Design the top and rear enclosure of a robot's control cabinet. Datum: lift axis x = 0, rearward positive; floor z = 0.

- It is welded between two side walls whose inner faces are 397 mm apart; they are cut to your profile.
- It stands on a deck at z = 130 that ends at x = 770. The roof is level with its neighbours at z = 1050 and starts at x = 103.
- A sunk well in the roof, 304 mm wide, reaches back to x = 128. M4 screws hold the roof to its rims at x = 116, y = ±166. Beside the well, the roof also has to locate the next panels, which end at x = 102; each has a notch for this beside the well, from x = 87 and out to y = ±162.
- Switchgear inside reaches x = 680 at z = 790.
- A standing operator uses a 350 x 310 mm control plate with M4 screws at ±166 and ±146 mm.
- M22 fittings: lamps at x = 365, y = ±100; isolator on the rear at z = 575.
- Air inlet on the rear at z = 230: 115 mm opening, M4 screws on 105 mm squares.
- 150 a year.

Roof, desk and rear wall are one strip of 1.5 mm DC01, 397 mm wide, so no seam crosses the top. It is laser-cut with all its openings, brushed, and given two bends of 45°.

The desk slopes at 45° from x = 518 to the rear wall at x = 758. That makes it 339 mm long, enough for the 310 mm control plate, and it clears the switchgear's corner. Its opening is 314 x 274 mm, which leaves the plate an 18 mm rim to rest on. Clinch nuts in 5.4 mm holes take its screws, as the sheet is too thin to tap.

The front edge is cut out for the well. On each side of it a tongue 9 mm wide runs 15 mm forward and locates the neighbouring panel. The M22 holes have notches that keep the fittings from turning.

The isolator sits at z = 650, which is 75 mm above the brief's height. The handle of a mains isolator belongs 0.6 to 1.9 m above the floor (IEC 60204-1), and z = 575 misses that by 25 mm. The rear wall is flat as far as z = 810, so the hole has room there. The lead engineer has to correct the height in the brief to match.

CAD program (CadQuery, mm):

```python
"""Cabinet back. Roof, sloping desk and rear wall."""

import math
import cadquery as cq

DECK_Z = 130
SHEET = 1.5
BEND_R = 1.5
CAB_REAR = 758
CAB_TOP = 1050
CAB_HALF = 200
CAB_SLOPE = 240
SEAM_X = 103
PANEL_HOLE = 22.5
KEY_NOTCH = (3.3, 13)
INLET_Z = 230
FAN = 120
FAN_PITCH = 105
LAMP_X, LAMP_Y, ISOLATOR_Z = 365, 100, 650  # the isolator's handle belongs 600 to 1900 above the floor (IEC 60204-1)
PANEL_W = 350
PANEL_H = 310
WELL_X1, WELL_HALF = 128, 152
TONGUE_X, TONGUE_Y = SEAM_X - 15, WELL_HALF + 9  # front and rear roof locate the middle panels by a tongue on each side of the well
ROOF_BOLT_Y, ROOF_BOLT_X = 166, 116
CLEARANCE = {2: 2.4, 2.5: 2.9, 3: 3.4, 4: 4.5, 5: 5.5, 6: 6.6, 8: 9, 10: 11, 12: 13.5}
CLINCH_HOLE = 5.4


def corners_of(x, y, z=0):
    return [(a * x, b * y + z) for a in (-1, 1) for b in (-1, 1)]


ROOF = cq.Workplane("XY", origin=(0, 0, CAB_TOP))
REAR_WALL = cq.Workplane("YZ", origin=(CAB_REAR, 0, 0))
SLOPE = cq.Workplane(
    cq.Plane((CAB_REAR - CAB_SLOPE / 2, 0, CAB_TOP - CAB_SLOPE / 2), (0, 1, 0), (1, 0, 1))
)
ROOF_LINE = [(CAB_REAR, DECK_Z), (CAB_REAR, CAB_TOP - CAB_SLOPE), (CAB_REAR - CAB_SLOPE, CAB_TOP), (SEAM_X, CAB_TOP)]
SETBACK = SHEET * math.tan(math.radians(45 / 2))
INNER_LINE = [
    (CAB_REAR - SHEET, DECK_Z),
    (CAB_REAR - SHEET, CAB_TOP - CAB_SLOPE - SETBACK),
    (CAB_REAR - CAB_SLOPE - SETBACK, CAB_TOP - SHEET),
    (SEAM_X, CAB_TOP - SHEET),
]
LAMPS = [(LAMP_X, side * LAMP_Y) for side in (-1, 1)]


def cut_keyed(body, wall, places):
    """Holes for operators, each with the notch for its lug."""
    return (
        body.copyWorkplane(wall)
        .pushPoints(places)
        .hole(PANEL_HOLE, SHEET)
        .copyWorkplane(wall)
        .pushPoints([(x, y + KEY_NOTCH[1] / 2) for x, y in places])
        .rect(*KEY_NOTCH)
        .cutBlind(-SHEET)
    )


# Bent sheet
back = (
    cq.Workplane("XZ")
    .polyline(ROOF_LINE + INNER_LINE[::-1])
    .close()
    .extrude(CAB_HALF - SHEET, both=True)
)
for line, radius in ((ROOF_LINE, BEND_R + SHEET), (INNER_LINE, BEND_R)):
    for x, z in line[1:-1]:
        back = back.edges(cq.selectors.NearestToPointSelector((x, 0, z))).fillet(radius)

# Tongues beside the well
back = back.union(
    cq.Workplane("XY", origin=(TONGUE_X, -TONGUE_Y, CAB_TOP - SHEET))
    .box(SEAM_X - TONGUE_X, 2 * TONGUE_Y, SHEET, centered=False)
).cut(
    cq.Workplane("XY", origin=(TONGUE_X, -WELL_HALF, CAB_TOP - SHEET))
    .box(WELL_X1 - TONGUE_X, 2 * WELL_HALF, SHEET, centered=False)
)

# Opening and bolts of the sloping panel
window = cq.Sketch().rect(PANEL_W - 36, PANEL_H - 36).vertices().fillet(8)
back = back.cut(SLOPE.placeSketch(window).extrude(-SHEET))
back = (
    back.copyWorkplane(SLOPE)
    .pushPoints(corners_of(PANEL_W / 2 - 9, PANEL_H / 2 - 9))
    .hole(CLINCH_HOLE, SHEET)
)

# Lamps and isolator
back = cut_keyed(back, ROOF, LAMPS)
back = cut_keyed(back, REAR_WALL, [(0, ISOLATOR_Z)])

# Roof bolts and air inlet
back = (
    back.copyWorkplane(ROOF)
    .pushPoints([(ROOF_BOLT_X, side * ROOF_BOLT_Y) for side in (-1, 1)])
    .hole(CLEARANCE[4], SHEET)
    .copyWorkplane(REAR_WALL)
    .pushPoints([(0, INLET_Z)])
    .hole(FAN - 5, SHEET)
    .copyWorkplane(REAR_WALL)
    .pushPoints(corners_of(FAN_PITCH / 2, FAN_PITCH / 2, INLET_Z))
    .hole(CLEARANCE[4], SHEET)
)

result = back
```
